Datum: the battery's centre on the hull floor; x fore and aft, y across.

- Hold down a 2.1 kg sealed battery, 94 (x) x 151 (y) x 65 mm high, in a robot that gets tilted and carried. Allow 5 g jolts, about 105 N, in any direction.
- A foam pad on top of the battery is squeezed to 4 mm.
- The floor has M4 nuts at x ±34, y ±85.75. The hull's walls stand at y ±93.
- Battery terminals stick out 6 mm forward at y = 60.
- The piece also carries the control board, on four standoffs with 4.2 mm press-in ends at (-38, -60), (-38, 60), (38, -46) and (38, 60).
- Dry and dusty. One a year.

One folded sheet can both hold the battery and carry the board. It is 1.5 mm 5052-H32, cut by laser and folded to a hat 92 mm wide, with 1.5 mm inner bends that this alloy takes without cracking.

The legs leave 1.25 mm beside the battery. The top lies 69 mm above the floor, which squeezes the foam to its 4 mm. The feet end at y ±90.75, inside the walls, and have 4.5 mm holes for the M4 screws.

The hat's open ends wouldn't stop the battery sliding fore and aft, so a 44 mm tab folds down at each. It stays at y ±22, clear of the terminals. A 105 N jolt at the tab's lower edge, 21 mm below the fold, bends it to about 130 MPa; the sheet yields near 190.

The part in build123d (millimetres):

```python
"""Battery strap."""

from build123d import *

CLEAR = {2: 2.4, 3: 3.4, 4: 4.5, 5: 5.5, 6: 6.6, 8: 9, 10: 10.5, 12: 12.5}  # clearance holes
BATTERY_X, BATTERY = -5, (94, 151, 65)
HAT_T = 1.5
HAT_FOOT = 14
HAT_PLAY = 1.25
FOAM_SQUEEZED = 4
BATTERY_STRAP_W = 92
END_TAB_W, END_TAB_DROP = 44, 22  # the battery's stops, fore and aft
BOARD_X = -10
BOARD_HOLES = [(-33, -60), (-33, 60), (43, -46), (43, 60)]
STANDOFF_D = 4.2


def folded(points, thickness, radius, plane=Plane.XY):
    """The section of a bent sheet along its middle line; radius is the inner one."""
    with BuildSketch(plane) as shape:
        with BuildLine():
            FilletPolyline(*points, radius=radius + thickness / 2)
            middle = wire()
        add(Face(ribbon(middle, thickness)))
    return shape.sketch


def ribbon(middle, width):
    sides = [[], []]
    for edge in middle.order_edges():
        for side, way in zip(sides, (1, -1)):
            a, b, c = (edge @ t + (edge % t).cross(Vector(0, 0, way * width / 2)) for t in (0, 0.5, 1))
            side.append(Edge.make_line(a, c) if edge.geom_type == GeomType.LINE else Edge.make_three_point_arc(a, b, c))
    ends = [Edge.make_line(sides[0][k] @ t, sides[1][k] @ t) for k, t in ((0, 0), (-1, 1))]
    return Wire([*sides[0], *sides[1], *ends])


def hat_screws(held, width):
    """The holes in the feet of a strap."""
    reach = held[1] / 2 + HAT_PLAY + HAT_FOOT - 5
    return [(x, y) for x in ((-width / 2 + 12, width / 2 - 12) if width > 40 else (0,)) for y in (-reach, reach)]


def hat_line(held):
    """The middle line of the strap over the battery, in y and z from the floor."""
    side, top = held[1] / 2 + HAT_PLAY + HAT_T / 2, held[2] + FOAM_SQUEEZED + HAT_T / 2
    half = [(side, top), (side, HAT_T / 2), (side - HAT_T / 2 + HAT_FOOT, HAT_T / 2)]
    return [*[(-y, z) for y, z in half[::-1]], *half]


STANDOFFS = [(BOARD_X - BATTERY_X + x, y) for x, y in BOARD_HOLES]
END_TAB_X, STRAP_TOP = BATTERY[0] / 2 + HAT_PLAY + HAT_T / 2, BATTERY[2] + FOAM_SQUEEZED + HAT_T / 2
END_TAB_LINE = [(-END_TAB_X, STRAP_TOP - END_TAB_DROP), (-END_TAB_X, STRAP_TOP), (END_TAB_X, STRAP_TOP), (END_TAB_X, STRAP_TOP - END_TAB_DROP)]

with BuildPart() as strap:
    extrude(folded(hat_line(BATTERY), HAT_T, HAT_T, Plane.YZ), amount=BATTERY_STRAP_W / 2, both=True)
    extrude(folded(END_TAB_LINE, HAT_T, HAT_T, Plane.XZ), amount=END_TAB_W / 2, both=True)
    with Locations(*hat_screws(BATTERY, BATTERY_STRAP_W)):
        Hole(CLEAR[4] / 2)
    with Locations(*STANDOFFS):
        Hole(STANDOFF_D / 2)

result = strap.part
```
